A glue syringe turns inside a hollow spindle. On the spindle's upper end sits a piece with two jobs: to keep the spindle from dropping through its bearings, and to hold the syringe barrel. Heights are from the upper bearing's top face.

- Spindle: 29.96 mm outside, ending 22 mm up, with two opposite 4.5 mm openings 13 mm up.
- Bearing: the inner ring's face runs from 30 to 33.2 mm diameter. The outer ring starts right beside it and stands still.
- Barrel: 25.4 mm outside, held by two bought M4 screws, 5 mm under the head, each with a 2.4 mm soft pad. The pads should be squeezed 0.35 mm when the heads seat.
- From 25.5 mm up, the syringe's air adapter needs the space.
- Hanging load 25 N.
- Operators loosen the barrel screws several times a shift.
- 300 a year.

The pads decide the outside diameter. From the barrel's 12.7 mm radius, less 0.35 mm of squeeze, plus 2.4 mm of pad and 5 mm of screw, the heads must seat at a radius of 19.75 mm. So the ring is 39.5 mm across, and no operator can overtighten the barrel.

It is turned from 6061-T6, cross-drilled, tapped and anodised. The 30 mm bore slips over the spindle. The wall is 4.75 mm, nearly seven turns of M4 thread. In bare aluminium that would be strong enough, but not lasting: at three loosenings a shift and 250 shifts a year each barrel screw works its thread 750 times a year, and would wear it out. So these two holes are threaded 4.9 mm across for M4 wire thread inserts, 4 mm long and of bronze, which doesn't seize on stainless screws. That still leaves the screws nearly six turns. The inserts go in after anodising, and their tangs are broken off before the ring goes on the spindle. They lie 0.3 mm below the surface, and the 7 mm heads span the holes, so that the heads still seat at 19.75 mm.

The lowest millimetre is only 33 mm across. It bears on the bearing's inner ring and keeps the rest clear of the still outer one. A third M4 thread, a quarter turn round and 7 mm up, takes a set screw that fixes the ring to the spindle once the end play is gone. At 21 mm high it stays below the spindle's end and the adapter.

The model, in CadQuery:

```python
"""Collar."""

import cadquery as cq

R_BEARING = (30, 42, 7)
RING_FACE_D = 33
COLLAR_D = 39.5
COLLAR_H = 21
COLLAR_SCREW_Z = 13
INSERT_D = 4.9  # the thread that takes an M4 wire thread insert


def make_collar():
    """Backs the upper bearing's inner ring; its two soft-tipped screws reach through the spindle to the barrel."""
    r, bore, ring = COLLAR_D / 2, R_BEARING[0] / 2, RING_FACE_D / 2
    collar = (
        cq.Workplane("XZ")
        .polyline([(bore + 0.4, 0), (ring, 0), (ring, 1), (r - 0.5, 1), (r, 1.5), (r, COLLAR_H - 0.5), (r - 0.5, COLLAR_H), (bore, COLLAR_H), (bore, 0.4)])
        .close()
        .revolve(360, (0, 0, 0), (0, 1, 0))
    )
    screws = cq.Workplane("YZ", origin=(0, 0, COLLAR_SCREW_Z)).circle(INSERT_D / 2).extrude(COLLAR_D, both=True)
    side_hole = cq.Workplane("XZ", origin=(0, 0, 7)).circle(4 / 2).extrude(-COLLAR_D)
    return collar.cut(screws).cut(side_hole)


result = make_collar()
```
